A navigation lidar with 60 m range sits on a 100 mm square steel post, and the post has to be carried by the top crossmember of a forklift's mast. The crossmember's top face is 40 mm deep, with three M8 threads 40 mm apart along its middle. The post's centre stands 114 mm behind that row. Post, lidar and lamp weigh about 6 kg, and their cables leave through the post's lower end. The lidar's beam must stay level as the truck starts and stops. Production is 200 a year.

The post stands behind its support, so the foot is a cantilever, and what matters is how far it tilts the lidar. It is a flat plate of S235, 8 mm thick, laser-cut and welded under the post.

- The weight's moment is 6 x 9.81 x 0.114 = 6.7 N m. Over the 44 mm between crossmember and post, a plate 120 x 8 mm tilts by about 0.016°, or 16 mm at 60 m. A 4 mm plate would tilt eight times as far. Braking at 1 m/s² adds 6 x 1 x 0.3 = 1.8 N m, about a quarter of the weight's moment.
- The plate is 120 mm wide, so it has 10 mm beside the post for the weld, and 12 mm behind it.
- It covers the crossmember's full 40 mm depth, which gives the screws a wide seat to clamp against.
- The three M8 holes are countersunk, and the heads lie flush.
- A 60 mm hole under the post lets the cables out.

The model, in CadQuery:

```python
"""Post foot. The origin lies on the post's axis, in the plate's top face; y runs to the rear, and the row of screws is at y = -114."""

import cadquery as cq

CLEAR = {3: 3.4, 4: 4.5, 5: 5.5, 6: 6.6, 8: 9, 10: 11, 16: 17}  # clearance holes
HEADS = {  # head diameter, head height, key
    "ISO4762": {3: (5.5, 3, 2.5), 4: (7, 4, 3), 5: (8.5, 5, 4), 6: (10, 6, 5), 8: (13, 8, 6), 10: (16, 10, 8)},
    "ISO7380": {3: (5.7, 1.65, 2), 4: (7.6, 2.2, 2.5), 5: (9.5, 2.75, 3), 6: (10.5, 3.3, 4)},
    "ISO10642": {4: (8.96, 2.48, 2.5), 8: (17.92, 4.96, 5), 10: (22.4, 6.2, 6)},
    "ISO4026": {3: (3, 0, 1.5), 4: (4, 0, 2), 5: (5, 0, 2.5), 6: (6, 0, 3), 8: (8, 0, 4)},
}
MAST_Y = (104, 204)
CROWN_D = 40
POST_Y = 338
FOOT_W, FOOT_REAR, FOOT_T, FOOT_SCREW_X, FOOT_WAY = 120, 400, 8, (-40, 0, 40), 60

result = (
    cq.Workplane("XY")
    .moveTo(0, (MAST_Y[1] + FOOT_REAR) / 2 - POST_Y)
    .rect(FOOT_W, FOOT_REAR - MAST_Y[1])
    .extrude(-FOOT_T)
    .edges("|Z")
    .fillet(5)
    .pushPoints([(0, 0)])
    .hole(FOOT_WAY)
    .pushPoints([(x, MAST_Y[1] + CROWN_D / 2 - POST_Y) for x in FOOT_SCREW_X])
    .cskHole(CLEAR[8], HEADS["ISO10642"][8][0], 90)
)
```
